A 42 g toy quadcopter stands on four of these, one under each motor, and lands on them on tables and paving; that makes 1.2 million a year. Each fits a flat round boss, 5.4 mm across, whose face must stand 4.2 mm above the floor. The boss has a 2.4 mm hole, 1.8 mm deep, which then widens to about 3.2 mm for another 1.7 mm; above that lie a motor's leads. In a hard landing one foot alone takes 10 N. It must not scratch furniture, and must stay in when it is knocked sideways.

A soft part can hold itself, so I use TPE and need neither glue nor screw. The neck is 2.4 mm, the size of the hole. Above it a 3.1 mm barb with a tapered nose squeezes through and opens out in the wider part. The barb is 1.4 mm long, so it stays below the leads.

Below the boss, a flange 3.8 mm across and 0.6 mm thick bears on its face, so a landing doesn't push the peg up through the hole. The peg narrows from 2.6 mm at the flange to 2.4 mm near the floor, and its end is rounded. At 10 N the peg sees 10 / 4.7 mm² = 2.1 MPa just above the rounding.

It is moulded lying down, with the parting along its axis, because the barb and the flange would lock it in a mould that opened lengthwise.

The part in FreeCAD (millimetres):

```python
"""Foot."""

import math

import FreeCAD as App
import Part
from FreeCAD import Vector

GAP = 0.1  # the peg widens by this on each side, from the floor to the flange
LEAD_IN = 0.3
BOSS_BOTTOM = 4.2
PEG_D, PEG_FLANGE_D, PEG_FLANGE_H = 2.5, 3.8, 0.6
PEG_SEAT, PEG_NECK_L, PEG_BARB_D, PEG_BARB_L = 2.4, 1.8, 3.1, 1.4  # the peg is pushed in past its barb

under, barb = BOSS_BOTTOM - PEG_FLANGE_H, BOSS_BOTTOM + PEG_NECK_L

# rounded corner at the floor, tangent to the floor and to the sloping side
radius = 0.9
slope = math.atan2(GAP, under)
setback = radius * math.tan(math.pi / 4 - slope / 2)
corner = Vector(PEG_D / 2 - GAP / 2, 0, 0)
center = corner + Vector(-setback, 0, radius)
start = corner + Vector(-setback, 0, 0)
middle = center + (corner - center).normalize() * radius
end = corner + Vector(setback * math.sin(slope), 0, setback * math.cos(slope))
rounding = Part.Arc(start, middle, end).toShape()

outline = Part.makePolygon([
    end,
    Vector(PEG_D / 2 + GAP / 2, 0, under),
    Vector(PEG_FLANGE_D / 2, 0, under),
    Vector(PEG_FLANGE_D / 2, 0, BOSS_BOTTOM),
    Vector(PEG_SEAT / 2, 0, BOSS_BOTTOM),
    Vector(PEG_SEAT / 2, 0, barb),
    Vector(PEG_BARB_D / 2, 0, barb),
    Vector(PEG_BARB_D / 2, 0, barb + LEAD_IN),
    Vector(PEG_SEAT / 2 - LEAD_IN, 0, barb + PEG_BARB_L),
    Vector(0, 0, barb + PEG_BARB_L),
    Vector(0, 0, 0),
    start,
])
profile = Part.Face(Part.Wire([rounding] + outline.Edges))
foot = profile.revolve(Vector(0, 0, 0), Vector(0, 0, 1), 360)

result = foot
Part.show(result)
```
